- Turns a toy gearbox's drive through 90 degrees: 3.25:1 from the motor, then 1.75:1 to the next gear.
- It runs on a fixed 2 mm steel pin that crosses the motor's axis squarely. Heights in mm from that axis.
- Motor pinion: 8 teeth, module 0.5, tip radius 2.63, root radius 1.65, lying 5.3 to 10.3 from the pin.
- Next gear: 28 teeth, module 0.5, profile shift −0.1, axis 11 from the pin, height −1.3 to 0.8, tip radius 7.45. It is slid on from above.
- Housing boss below ends at −5.1; another gear on the pin starts at 3.1.
- Room: radius 8.4 below the next gear.
- Torque 5 N mm with the motor stalled; 1,600 rpm, greased.
- Yearly need: 200,000.

The two ratios call for 26 crown teeth and a 16-tooth pinion, and I mould both as one piece in acetal. That saves a joint, and acetal runs well on the steel pin.

The crown teeth stand between radii 6.3 and 7.5 mm, under the motor pinion. They are 1 mm high, with 0.15 mm left at the pinion's root and 0.17 mm at its tip. Their tips end at −1.8, which is 0.5 mm below the next gear. A 15.3 mm disc, 1.2 mm thick, carries them and leaves a plain rim for the gate.

The 16-tooth pinion ends at 1.2. Its upper tooth ends are chamfered by 0.4 mm, so the next gear slides into mesh and still meets full teeth over its whole face. At 5 N mm these teeth carry 1.3 N.

A 4.4 mm hub runs from −5 to 3 and leaves 0.1 mm at each end. The long 2.15 mm bore keeps the crown square.

The model, in FreeCAD:

```python
"""Crown gear."""

import math
import FreeCAD as App
import Part
from FreeCAD import Vector

SIDES = (-1, 1)  # right, left
GEAR_BORE = 2.15
LEAD_IN, TOOTH_LEAD_IN = 0.3, 0.4  # chamfers of the bore's lower mouth, and of the tooth ends that slide into mesh
MODULE, PRESSURE_ANGLE, TOOTH_THINNING, ROOT_DISH = 0.5, 20, 0.04, 0.1
CROWN_TEETH, CROWN_D, CROWN_RADII, CROWN_TIP_W, CROWN_ROOT_W = 26, 15.3, (6.3, 7.5), (0.48, 0.36), (1, 1.5)
CROWN_PINION = (16, 0.1, 1, 1.25)
GEAR_HUB_D = 4.4
CROWN_Z = (-5, -4, -2.8, -1.8, 1.2, 3)  # hub, disc, tooth roots, tooth tips, end of the pinion, hub


def level(z):
    return Vector(0, 0, z)


def lead_in(d, z):
    """The chamfer at the mouth of a bore that runs up from z."""
    return Part.makeCone(d / 2 + LEAD_IN, d / 2 - 0.2, LEAD_IN + 0.2, level(z))


def spur(teeth, shift, addendum, dedendum):
    """An involute outline; each flank is one arc through three points of the involute."""
    angle, pitch_r = math.radians(PRESSURE_ANGLE), MODULE * teeth / 2
    base, tip, root = pitch_r * math.cos(angle), pitch_r + MODULE * (addendum + shift), pitch_r - MODULE * (dedendum - shift)
    thickness, foot = MODULE * (math.pi / 2 + 2 * shift * math.tan(angle)) - TOOTH_THINNING, max(base, root + ROOT_DISH)

    def flank(r, tooth, side):
        roll = math.acos(min(base / r, 1))
        a = 2 * math.pi * tooth / teeth + side * (thickness / (2 * pitch_r) + math.tan(angle) - angle - math.tan(roll) + roll)
        return Vector(r * math.cos(a), r * math.sin(a), 0)

    edges = []
    for k in range(teeth):
        right, left = [[flank(r, k, side) for r in (foot, (foot + tip) / 2, tip)] for side in SIDES]
        if root + ROOT_DISH < base:
            edges.append(Part.LineSegment(flank(root + ROOT_DISH, k, -1), right[0]).toShape())
        edges.append(Part.Arc(*right).toShape())
        edges.append(Part.LineSegment(right[2], left[2]).toShape())
        edges.append(Part.Arc(*reversed(left)).toShape())
        if root + ROOT_DISH < base:
            edges.append(Part.LineSegment(left[0], flank(root + ROOT_DISH, k, 1)).toShape())
        edges.append(Part.Arc(flank(root + ROOT_DISH, k, 1), flank(root, k + 0.5, 0), flank(root + ROOT_DISH, k + 1, -1)).toShape())
    return Part.Face(Part.Wire(edges))


def toothed(gear, z0, z1):
    return spur(*gear).translated(level(z0)).extrude(level(z1 - z0))


def entering(gear, z0, z1):
    """A pinion whose upper tooth ends are chamfered, so that the next wheel slides into mesh."""
    teeth, shift, addendum, _ = gear
    tip = MODULE * (teeth / 2 + addendum + shift)
    top_r, height = tip - TOOTH_LEAD_IN, z1 - z0
    return toothed(gear, z0, z1).common(Part.makeCone(top_r + height, top_r, height, level(z0)))


def running_bore(z0, z1):
    return Part.makeCylinder(GEAR_BORE / 2, z1 - z0, level(z0)).fuse(lead_in(GEAR_BORE, z0))


def crown_tooth():
    root, tip = CROWN_Z[2:4]
    profiles = []
    for r, top, foot in zip(CROWN_RADII, CROWN_TIP_W, CROWN_ROOT_W):
        points = [Vector(r, -foot / 2, root), Vector(r, foot / 2, root), Vector(r, top / 2, tip), Vector(r, -top / 2, tip)]
        profiles.append(Part.makePolygon(points + points[:1]))
    return Part.makeLoft(profiles, True, True)  # solid, ruled


hub, disc, root, _, pinion, end = CROWN_Z
body = Part.makeCylinder(GEAR_HUB_D / 2, end - hub, level(hub))
wheel = Part.makeCylinder(CROWN_D / 2, root - disc, level(disc))
tooth = crown_tooth()
teeth = [tooth.rotated(Vector(0, 0, 0), Vector(0, 0, 1), 360 * k / CROWN_TEETH) for k in range(CROWN_TEETH)]
body = body.multiFuse([wheel, entering(CROWN_PINION, root, pinion)] + teeth).removeSplitter()

result = body.cut(running_bore(hub, end))
Part.show(result)
```
